At each end of its 400 mm travel, a gripper's sliding fork must hit a shock absorber and then rest against the block that holds it. This part does the hitting, on both sides.

It sits on the inner face of a mild steel arm, 20 mm thick, that moves lengthwise. From that face, both absorber axes lie 24.5 mm inward, level with the middle of the arm's thickness. Each block covers 4.5 to 44.5 mm inward. The blocks' faces are 430 mm apart, and each plunger, 6 mm in diameter, stands 14 mm out of its block.

Each stop brings 28 J, after which the cylinder keeps pushing with up to 1,180 N. An air cylinder runs alongside, so stay within 50 mm of the arm. Yearly need: 300.

With the blocks 430 mm apart and a travel of 400, the striker is 30 mm long in the direction of motion. It reaches 40 mm inward. That covers the plunger, gives a 35.5 mm wide overlap with each block, and stays clear of the cylinder. At 20 mm thick it matches the arm, and the absorber pushes at mid-height without twisting it.

Stopping 28 J in 14 mm takes 2.0 kN on average. At 24.5 mm from the arm this bends the root with 49 N m. The weld at the root fills two bevels, each 9 high by 30 long. Together they have 2,700 mm³, so the stress is 18 MPa.

A sawn piece of S235 flat bar, welded to the arm, is strong enough. It has no holes or screws that could work loose under the blows.

Flush with the arm above and below, it has room for plain fillets only in the end corners. The blocks start 4.5 mm from the arm, so a usual 6 mm fillet there would land on them 1.5 mm before the striker does. Its root edges therefore have bevels of 9 mm at 45 degrees, above and below. The 2 mm land between them sets the striker square against the arm. The weld fills both bevels, as the stress sum assumes, and is ground flush on all sides.

CAD program (build123d, mm):

```python
"""Striker. x is the direction of motion; the bevelled end at y = 20 is welded to the arm's inner face, and z = 0 is level with the arm's underside."""

import math
from build123d import *

FORK_ARM = (550, 45, 20)
STRIKER = (30, 40)
WELD_BEVEL = 9  # above and below; the weld fills both and is ground flush, clear of the blocks


def joined(arcs):
    """A face from arcs (start, middle, end) and single points, with straight lines between them."""
    edges = []
    for arc, following in zip(arcs, arcs[1:] + arcs[:1]):
        if len(arc) == 3:
            edges.append(Edge.make_three_point_arc(*arc))
        if (following[0] - arc[-1]).length > 1e-6:
            edges.append(Edge.make_line(arc[-1], following[0]))
    face = Face(Wire(edges))
    return face if face.normal_at().Z > 0 else -face


def rounded(corners):
    """A polygon of corners (u, v, radius)."""
    points, arcs = [Vector(u, v) for u, v, _ in corners], []
    for k, (_, _, r) in enumerate(corners):
        p = points[k]
        a, b = (points[k - 1] - p).normalized(), (points[(k + 1) % len(points)] - p).normalized()
        half = math.radians(a.get_angle(b)) / 2
        arcs.append([p + a * (r / math.tan(half)), p + (a + b).normalized() * (r / math.sin(half) - r), p + b * (r / math.tan(half))] if r else [p])
    return joined(arcs)


def oblong(u0, u1, v0, v1, r):
    return rounded([(u0, v0, r), (u1, v0, r), (u1, v1, r), (u0, v1, r)])


def centred(w, h, r, u=0, v=0):
    return oblong(u - w / 2, u + w / 2, v - h / 2, v + h / 2, r)


with BuildPart() as striker:
    extrude(centred(*STRIKER, 0), FORK_ARM[2])
    chamfer(striker.edges().filter_by(Axis.X).group_by(Axis.Y)[-1], WELD_BEVEL)

result = striker.part
```
